Background: a double-acting cylinder, 80 mm bore, closes a timber grapple with 100 kN and opens it with 51 kN at 20 MPa. Its piston is also the stop at both ends of the stroke.

Measured from the cylinder's end wall with the rod fully in:

- Rod: M42 × 2 thread from 4 to 34 mm; a 44.9 mm pilot with an O-ring from 42 to 56 mm; a shoulder at 56 mm that the piston bears on.
- Oil port: a 10 mm hole in the bore's wall, centred at 14 mm. It must feed the piston in this position.
- At full stroke the piston meets the gland's nose, 68 mm across.
- No metal may rub on the bore, also under side load.
- It must come off for new seals with hand tools, and never unscrew in work.
- 400 a year.

Guides and seal touch the bore, not the body, so plain C45 is hard enough. It is turned from bar, 56 mm long, from end wall to shoulder.

The body is 79.4 mm across, 0.3 mm clear of the bore. Two 10 mm grooves hold guide tapes, one on each side of an 8 mm groove for a double-acting seal. The tapes take the side load at both ends of the body.

The first 18 mm is a nose of 66 mm diameter. It leaves a 7 mm ring of room under the oil port, so oil can push even with the piston against the end wall.

Inside, the M42 × 2 thread grips 30 mm of rod. In opening it carries more than the rod's 51 kN, as oil also gets between shoulder and piston, as far in as the O-ring: 20 MPa on π/4 × (80² − 45²) mm² is 69 kN. Over about half of π × 42 × 30 mm² that is 35 MPa, which C45 bears easily. The 45 mm pilot bore has a flared mouth that leads in the rod's O-ring.

Four 6 mm holes in the end face take a pin spanner. A radial M8 set screw through the nose presses on the rod and locks the thread.

The part in CadQuery (millimetres):

```python
"""Piston, with the rod fully in. z runs toward the gland from the pin in the cylinder's base eye; the end wall lies at z = 50."""

from math import radians, tan
import cadquery as cq

BORE = 80
CAP_FACE = 50
PISTON_FACE = 106
ROD_THREAD = 42
PISTON_NOSE, PISTON_PILOT = 68, 89
PISTON_OUTSIDE = [(64, CAP_FACE), (66, CAP_FACE + 1), (66, PISTON_NOSE), (BORE - 1.6, PISTON_NOSE), (BORE - 0.6, PISTON_NOSE + 0.5), (BORE - 0.6, PISTON_FACE - 0.5), (BORE - 1.6, PISTON_FACE)]
PISTON_INSIDE = [(ROD_THREAD + 1, CAP_FACE), (ROD_THREAD, CAP_FACE + 0.5), (ROD_THREAD, PISTON_PILOT), (45, PISTON_PILOT), (45, PISTON_FACE - 2), (46.4, PISTON_FACE)]
PISTON_GUIDES, PISTON_SEAL = [(77, 70.5, 10), (77, 93.5, 10)], (69, 83, 8)
SPANNER_HOLE = 6
SPANNER_DEPTH = 5
SPANNER_CLOCK = 45
PISTON_SPANNER = 54
LOCK_D = 8
LOCK_AT = 61


def half_section(outside, inside):
    """Half the section of a turned piece, between two outlines of (diameter, z)."""
    return cq.Workplane("XZ").polyline([(d / 2, z) for d, z in outside + inside[::-1]]).close()


def groove(size, open_to):
    """The room of a groove (diameter, z, width) that opens toward another diameter."""
    d, z, width = size
    return cq.Workplane("XY", origin=(0, 0, z)).circle(open_to / 2).circle(d / 2).extrude(width)


def blind_hole(d, depth, point=140):
    """The room of a drilled hole above z = 0, with its point."""
    tip = depth + d / 2 / tan(radians(point / 2))
    return (
        cq.Workplane("XZ")
        .polyline([(0, 0), (d / 2, 0), (d / 2, depth), (0, tip)])
        .close()
        .revolve(360, (0, 0), (0, 1))
    )


piston = half_section(PISTON_OUTSIDE, PISTON_INSIDE).revolve(360, (0, 0), (0, 1))

for size in [*PISTON_GUIDES, PISTON_SEAL]:
    piston = piston.cut(groove(size, BORE))

spanner_hole = blind_hole(SPANNER_HOLE, SPANNER_DEPTH).val()
spanner_holes = (
    cq.Workplane("XY", origin=(0, 0, CAP_FACE))
    .polarArray(PISTON_SPANNER / 2, SPANNER_CLOCK, 360, 4)
    .eachpoint(lambda loc: spanner_hole.moved(loc), True)
)
for hole in spanner_holes.vals():
    piston = piston.cut(cq.Workplane(obj=hole))

piston = piston.cut(cq.Workplane("YZ").center(0, LOCK_AT).circle(LOCK_D / 2).extrude(BORE))

result = piston
```
